Two ball bearings, 10 × 19 × 5 mm with a spacer between them, carry a robotic thumb on a 9.99 mm journal. This part closes the end of the journal and clamps the inner rings against the shoulder at the other end. The journal stops 1 mm inside the rear bearing's outer face and has an M3 thread in its centre. The inner ring's face reaches to about 12.9 mm diameter, and the outer ring, which stands still, begins just beyond. A housing wall lies 1.8 mm behind the bearing's face, and nothing may rub on it as the thumb turns 65°. Besides the clamping force it takes a 12 N pull on the thumb. 400 a year, greased, indoors.

With 1.8 mm to the wall, a normal screw head has no room, so the screw has to be countersunk. The countersink for an M3 head is 1.7 mm deep, more than the 1.4 mm disc I can afford. A spigot on the underside solves that: it adds 0.8 mm of metal round the hole, where the journal stops short of the bearing's face.

The spigot is 9.89 mm in diameter, so it also centres the cap in the inner ring. It stops 0.2 mm short of the journal's end, which makes sure that the screw's force goes into the rings and not into the shaft's end.

The disc is 12 mm across. That covers most of the inner ring's face and stays clear of the outer ring. Its back stands 0.4 mm off the wall. It is a plain turned part in 303 stainless, made from bar.

CAD program (CadQuery, mm):

```python
"""Journal cap."""

import cadquery as cq

GAP = 0.1
JOURNAL_D = 9.99
JOURNAL_CAP, CAP_SPIGOT = (12, 1.4), 0.8
SUNK_HEAD = 2.24


def sunk(body, d, head=SUNK_HEAD):
    """The hole for a countersunk screw."""
    return body.cskHole(round(1.1 * d, 1), round(head * d, 2), 90)


cap = (
    cq.Workplane("XY")
    .circle(JOURNAL_CAP[0] / 2)
    .extrude(JOURNAL_CAP[1])
    .edges("%CIRCLE")
    .chamfer(0.2)
    .faces("<Z")
    .workplane()
    .circle((JOURNAL_D - GAP) / 2)
    .extrude(CAP_SPIGOT)
)
cap = sunk(cap.faces(">Z").workplane(origin=(0, 0, 0)), 3)

result = cap
```
